We need an upright for each rear corner of a slope mower's frame. It anchors the actuator that lifts the cutting deck, and it steadies the control box.

Take the middle of its foot as zero. It stands on the top of a welded corner of 50.8 mm square rails. The actuator's tab joins its front; the tab's pin lies 141.6 mm up, 45 mm ahead and 16.1 mm outboard, and its root reaches from 117.6 to 165.6 mm up. The box's bracket meets the inboard side 25.4 mm from the middle, from 1 to 161 mm up. The box's wall lies 25.4 mm behind the middle.

The actuator pushes straight back with up to 4 kN. It works outdoors in rain and wet grass. Quantity: 600 a year.

This is a short cantilever. The 4 kN push acts 141.6 mm above the foot, which makes 566 N m there, and the offset pin adds 64 N m of twist. A closed section suits both.

I take 50.8 mm square tube with a 2.1 mm wall. It has the width of the rail below, so the foot can be welded all round, and its flat sides meet the tab and the bracket without any shaping. The weld at the rear of the foot must be ground flush, because the box's wall lies against that face. Its section modulus is about 6,100 mm³, so the bending stress at the foot is 93 MPa, well under the 235 MPa at which S235 yields. The twist adds about 6.5 MPa of shear.

The post is 185.6 mm long, which leaves 20 mm above the tab's root for its weld. Both ends are sawn square and nothing is drilled. The open top can take a stock plug against rain.

CAD program (FreeCAD, mm):

```python
"""Post, drawn lying down: the middle of its foot is the origin, and +X points up."""

import FreeCAD as App
import Part
from FreeCAD import Vector

TUBE, TUBE_WALL, TUBE_R = 50.8, 2.1, 4.2
RAIL_Z = 425
RAIL_TOP = RAIL_Z + TUBE / 2
POST_TOP = 636
length = POST_TOP - RAIL_TOP
size = TUBE
wall = TUBE_WALL
radius = TUBE_R


def rounded_bar(side, corner_radius):
    bar = Part.makeBox(length, side, side, Vector(0, -side / 2, -side / 2))
    long_edges = [e for e in bar.Edges if abs(e.Length - length) < 1e-6]
    return bar.makeFillet(corner_radius, long_edges)


tube = rounded_bar(size, radius).cut(rounded_bar(size - 2 * wall, radius - wall))

result = tube
Part.show(result)
```
